The tail of a small aircraft slides into the body on a carbon boom and must be gripped there, yet come out for transport. You design the fixed jaw; a loose cap faces it.

- Boom: 16 mm across. A key 3 wide and 2 high stands on its top, in the plane between the jaws, and must stop the tail from turning.
- Cap: a mirror-like jaw with four M3 screws on a pattern 40 mm along the boom by 29 mm across. They come from the cap's side and are turned with a hex key.
- Axial load: a tail of about 0.3 kg at 5 g, 15 N. Bending is taken elsewhere.
- The back is bonded into the body's foam, so nothing behind it can be reached afterwards.
- The screws are loosened and tightened at each transport.
- Temperature -10 to 40 °C. Need: 3,000 a year.

Repeated tightening behind a closed wall rules out loose nuts and threads in plastic. The jaw therefore takes four M3 heat-set inserts, set from the back into seats 4 mm deep. The screws pull them against the 1.4 mm floors of the seats, so they can't be drawn out.

It is injection moulded in PA6-GF30, with 3 mm walls, 60 mm long and 39 mm wide. The flange stops 1.6 mm short of the centre plane. With the cap that leaves a 3.2 mm gap, which holds the 3 mm key.

A heel 1.5 mm wide and 1.4 mm high runs along each outer edge. It stops 0.2 mm short of the centre plane, so with the jaws on the boom the two heels stand 0.4 mm apart. Until the flanges have bent that far, the whole screw force presses on the boom; once the heels meet, the screws lever against them. Taking the heels as touching from the start, the low case, and the boom's edge as the lever's other end, (18.8 - 14.5) / (18.8 - 8) = 0.4 of the screw force gets there. Even at 100 N a screw, and with friction of 0.2 on two jaws, the grip is 400 x 0.4 x 0.2 x 2 = 64 N, against the 15 N needed.

The part in CadQuery (millimetres):

```python
"""Clamp half. The screws draw its heat-set inserts against the floors of their seats.

x runs along the boom's axis, y up towards the key, and z sideways, away from the cap; z = 0 is the plane between the jaws."""

import cadquery as cq

SCREW_HOLE = 3.4
INSERT_HOLE, INSERT_L = 4, 4  # for an M3 heat-set insert
DRAFT = 1  # degrees
BOOM_D = 16
CLAMP_L = 60
CLAMP_W = 39
CLAMP_WALL = 3
CLAMP_GAP = 3.2
CLAMP_HOLES = (40, 29)
CLAMP_BOSS = 2.4
CLAMP_HEEL = (1.5, 1.4)  # a rib under each flange's edge, which the screws lever against: width, height

seat_d = INSERT_HOLE
seat_depth = INSERT_L

face, r = CLAMP_GAP / 2, BOOM_D / 2
jaw = cq.Workplane("XY", origin=(0, 0, face))
boss_top = cq.Workplane("XY", origin=(0, 0, face + CLAMP_WALL + CLAMP_BOSS))

flange = jaw.rect(CLAMP_L, CLAMP_W).extrude(CLAMP_WALL).edges("|Z").fillet(3)
heels = (
    jaw.rarray(1, CLAMP_W - CLAMP_HEEL[0], 1, 2)
    .rect(CLAMP_L - 6, CLAMP_HEEL[0])
    .extrude(-CLAMP_HEEL[1])
)
barrel = (
    cq.Workplane("YZ")
    .circle(r + CLAMP_WALL)
    .extrude(CLAMP_L / 2, both=True)
    .intersect(jaw.rect(CLAMP_L - 0.4, 2 * CLAMP_W).extrude(2 * r, taper=DRAFT))
)
bosses = (
    jaw.workplane(offset=CLAMP_WALL)
    .rarray(*CLAMP_HOLES, 2, 2)
    .circle(4.7)
    .extrude(CLAMP_BOSS)
)
boom = cq.Workplane("YZ").circle(r).extrude(CLAMP_L, both=True)

result = (
    flange.union(heels)
    .union(barrel)
    .union(bosses)
    .copyWorkplane(boss_top)
    .rarray(*CLAMP_HOLES, 2, 2)
    .cboreHole(SCREW_HOLE, seat_d, seat_depth)
    .cut(boom)
)
```
